Please design the top cover of a bench cabinet that holds mains and high-voltage circuits. We build 300 cabinets a year.

The datum is the middle of the cabinet's front face, x across and y back. The body is 500 mm wide and 395 mm deep. The front wall is 1.52 mm thick, and the cover lies behind it, level with its top edge. Flanges 1.52 mm below that edge support the cover on all four sides. They hold M3 nuts at x = ±240, y = 32.5, 197.5 and 362.5, and at (0, 11.5) and (0, 383.5).

A plasma head of 5.5 kg with its line, 82 × 163 mm underneath, is parked on top, so nothing may stand proud. A hat-section stiffener, 440 mm long, runs across under the cover at y = 197.5. It is spot-welded to the cover and carries the stud for the cover's earth lead. The underside also presses down a safety switch's roller at (−129, 60). Halls reach 35 °C.

A parked head puts 5.5 × 9.81 = 54 N on this cover. The stiffener takes most of that load and flanges support every edge, so the cover can be a flat sheet without a bent rim. It is 1.52 mm DC01 steel, laser cut and powder coated, which brings its top level with the front wall.

The sheet measures 500 × 393.18 mm and starts 0.3 mm behind the front wall. Two coats of 0.07 mm use up 0.14 mm of that gap, so the painted edges still pass.

Eight countersunk M3 screws lie flush, so the head can't catch on them. Their heads are 6.72 mm across. A 90° cone from there down to a usual 3.4 mm hole would be 1.66 mm deep, more than the sheet. The holes are therefore 4.7 mm, which makes the cone 1.01 mm deep and leaves 0.51 mm of straight edge below it.

The part in build123d (millimetres):

```python
"""Lid."""

from build123d import *

SIDES = (-1, 1)
WIDTH = 500
DEPTH = 395
SHEET = 1.52  # thickness of this cover and of the cabinet's walls
FLANGE_HOLE = 10
MID_Y = DEPTH / 2
REAR_Y = DEPTH - SHEET
LID_SIDE_SCREWS = [(s * (WIDTH / 2 - FLANGE_HOLE), MID_Y + k * 165) for s in SIDES for k in (-1, 0, 1)]
LID_HOLE, LID_SINK = 4.7, 6.72  # for ISO 10642 M3
LID_END_SCREWS = [(0, SHEET + FLANGE_HOLE), (0, REAR_Y - FLANGE_HOLE)]


def rounded(size, radius, z=0, centre=(0, 0)):
    with BuildSketch(Plane.XY.offset(z)) as sketch:
        with Locations(centre):
            RectangleRounded(*size, radius)
    return sketch.sketch


seam = SHEET + 0.3
with BuildPart() as lid:
    extrude(rounded((WIDTH, DEPTH - seam), 1, centre=(0, (DEPTH + seam) / 2)), SHEET)
    with Locations(*[(x, y, SHEET) for x, y in LID_SIDE_SCREWS + LID_END_SCREWS]):
        CounterSinkHole(LID_HOLE / 2, LID_SINK / 2, counter_sink_angle=90)

result = lid.part
```
